Two of these plates, set 3.3 mm apart, form a rail on which M3 x 10 pan head screws hang by their heads (5.6 mm across) and travel to a separator. Each machine takes two, so 800 a year.

Measure x from the separator's face. The wall at the far end is at x = 191. The rail must touch neither while it swings ±0.15 mm at 100 Hz, and the gap to the separator should be small enough for heads to cross.

The rail stands on a ledge 22 mm below its top edge. M3 bolts for the post, spacer, hold-down and guides pass through at x = 14, 23, 48, 102, 160 and 183, all 16.5 mm below the top. The post holds the rail only at the first two; the rest hangs free. Steel heads slide on the top edges all day, dry.

Steel heads on a dry edge mean wear, so the plate is 420 stainless, hardened to 52 HRC. The slot leaves each head only 1.15 mm of bearing on either side. That edge therefore has to be smooth and sharp-cornered at the ends, and it is ground after hardening.

The plate runs from x = 0.4 to 189.5. As it swings, the gap at the separator varies from 0.25 to 0.55 mm, far too little to stop a head. At least 1.35 mm remains at the far wall.

From the second bolt, 166 mm hangs free. A steel plate 22 mm deep of that length first bends up and down at about 650 Hz by itself, well above the 100 Hz drive. Sideways it is only 3 mm thick and would bend at about 90 Hz by itself, right beside the drive. Bolted over the spacer so that nothing slips, the two plates bend as one bar 9.3 mm wide, at over 200 Hz. All six bolts must therefore be tight before the rail is run. A thickness of 3 mm is wide enough for the head to rest on.

The blank and its six 3.4 mm holes are laser-cut, with stock left on the top edge for grinding. The lower corners have a 1 mm radius.

The model, in FreeCAD:

```python
"""Rail plate, placed as in the machine: the separator's face is at x = 58, the top edge at z = 205."""

import FreeCAD as App
import Part
from FreeCAD import Vector

CLEAR = {3: 3.4, 4: 4.5, 5: 5.5}
HOPPER_BULKHEAD_X = 249
RAIL_TOP = 205
FACE_X = 58
RAIL_X = (FACE_X + 0.4, HOPPER_BULKHEAD_X - 1.5)
RAIL_T = 3
RAIL_H = 22
BOLT_Z, POST_BOLT_X, GUIDE_BOLT_X = RAIL_TOP - 16.5, (72, 81), (218, 241)
RAIL_BOLT_X = (106, 160, *GUIDE_BOLT_X)
BOLT_X = POST_BOLT_X + RAIL_BOLT_X
PY = Vector(0, 1, 0)


low = RAIL_TOP - RAIL_H
plate = Part.makeBox(RAIL_X[1] - RAIL_X[0], RAIL_T, RAIL_H, Vector(RAIL_X[0], 0, low))

# the two lower corners are rounded
corners = [e for e in plate.Edges
           if abs(e.CenterOfMass.z - low) < 1e-3 and abs(e.Length - RAIL_T) < 1e-3]
plate = plate.makeFillet(1, corners)

bolt_holes = [Part.makeCylinder(CLEAR[3] / 2, RAIL_T, Vector(x, 0, BOLT_Z), PY) for x in BOLT_X]
plate = plate.cut(bolt_holes)

result = plate
Part.show(result)
```
